- Lets trapped air out of an engine's coolant jacket into a vent hose.
- It goes into a machined aluminium wall: a plain hole of 8.00 mm, 12 mm deep, which narrows to a 5 mm passage.
- The hose has an 8 mm bore and is held by a clip about 10 mm wide.
- Coolant at 2 bar and up to about 110 °C; road salt outside.
- It stays in for the engine's life, and must take the push when the hose is fitted.
- 100,000 a year.

Pressure hardly loads this piece: 0.2 N/mm² on an 8 mm circle is 10 N. Pushing the hose on is the harder moment, so I want a firm seat and a stop.

It is turned from free-cutting steel 11SMnPb30, since every surface is round, and zinc plated with a yellow passivation against salt.

The spigot is 8.06 mm, pressed 0.06 mm tight, with a tapered nose to start it. It goes 11.5 mm deep and so stays clear of the hole's floor. A collar, 12 mm across and 2 mm thick, stops it at the wall and takes the push of the hose.

Outside, an 8 mm stem runs straight for 23 mm, ample for the clip. A 9.2 mm bead holds the hose behind it, and the end tapers to 7.4 mm so that the hose finds its way on. The 5 mm bore matches the passage and leaves a wall of 1.5 mm.

The part in FreeCAD (millimetres):

```python
"""Nipple."""

import FreeCAD as App
import Part
from FreeCAD import Vector

PRESS = 0.06


def turned(*outline):
    """A round piece about z from its (radius, height) corners."""
    points = [Vector(r, 0, z) for r, z in outline]
    face = Part.Face(Part.makePolygon(points + points[:1]))
    return face.revolve(Vector(0, 0, 0), Vector(0, 0, 1), 360)


NIPPLE_OUTLINE = [(3.5, -11.5), (4 + PRESS / 2, -10), (4 + PRESS / 2, 0), (6, 0), (6, 2), (4, 2), (4, 25), (4.6, 26), (4.6, 28), (3.7, 31)]
NIPPLE_BORE = 5

result = turned((NIPPLE_BORE / 2, NIPPLE_OUTLINE[0][1]), *NIPPLE_OUTLINE, (NIPPLE_BORE / 2, NIPPLE_OUTLINE[-1][1]))
Part.show(result)
```
